Inside the differential case four small bevel gears turn on a cross, and the cross is made of two like pins. Design the pin.

All sizes are from the centre of the cross. The case is 148 mm across and split in the plane of the cross, so the pins are laid in already crossed. Its 22 mm holes, half in each part, hold them from 49 mm outward. Each gear has a 22 mm bore from 31 to 48 mm, with a 1 mm thrust washer behind it. Both pins lie in one plane, and on each side of that plane a shaft end stands 11.5 mm away, so they cannot pass over each other.

At peak torque each gear pushes its pin sideways with 48 kN, in the plane of the cross; the two gears on one pin push in opposite directions. The gears turn on the pins only in bends, in splashed oil that has to reach their bores and washers. Nothing else stops the pins from turning or sliding out. We need 3,000 a year.

Both pins must share one plane, so they cross in a half lap. Each is cut to 0.1 mm past its axis over a length of 22.1 mm. The lap also locks them: neither can turn or slide. Since the gears on one pin push opposite ways, its bending is zero at the centre and grows only to about 220 N·m at the ends of the lap, where half the section is still enough.

The pin is 21.94 mm in diameter, for 0.06 mm of play, and 144 mm long, so its ends stay 2 mm inside the case. Even if the whole 48 kN went through one section beside the gear, the shear would be about 130 MPa. Bending weighs more. With the push at 35 mm, the middle of the teeth, and the case holding at about 60 mm, 28 kN goes into the case and 20 kN across the centre. That gives 700 N·m under the gear, or about 675 MPa, and 220 N·m on the half section at the ends of the lap, or about 425 MPa. The core of 18CrNiMo7-6 yields at about 800 MPa, so the pin holds in that grade; 16MnCr5, at about 600 MPa, would be too weak.

A flat 1.5 mm deep runs 55 mm each way from the centre and leads oil under the gears and past their washers. It faces along the axle, square to the load, so it takes nothing from the loaded side. The case-hardening steel 18CrNiMo7-6, turned, carburised and ground, gives the gears a hard surface to run on.

CAD program (CadQuery, mm):

```python
"""Spider pin. Two of these cross in a half lap, which keeps them from turning. A flat leads oil under the pinions and their washers, square to the load."""

import cadquery as cq

PLAY = 0.06
DIFF_D = 148
SPIDER_D = 22
OIL_FLAT = 1.5
OIL_FLAT_END = 55

SPIDER_PIN_D, SPIDER_PIN_END, LAP_W, LAP_FLOOR = SPIDER_D - PLAY, DIFF_D / 2 - 2, SPIDER_D + 0.1, -0.1

lap = cq.Workplane("XY", origin=(SPIDER_D / 2 + LAP_FLOOR, 0, 0)).box(SPIDER_D, SPIDER_D + 2, LAP_W)
oil_flat = cq.Workplane("XY", origin=(SPIDER_D / 2, 0, 0)).box(2 * OIL_FLAT, SPIDER_D, 2 * OIL_FLAT_END)

pin = (
    cq.Workplane("XY")
    .cylinder(2 * SPIDER_PIN_END, SPIDER_PIN_D / 2)
    .edges("%CIRCLE")
    .chamfer(1)
    .cut(lap)
    .cut(oil_flat)
)

result = pin
```
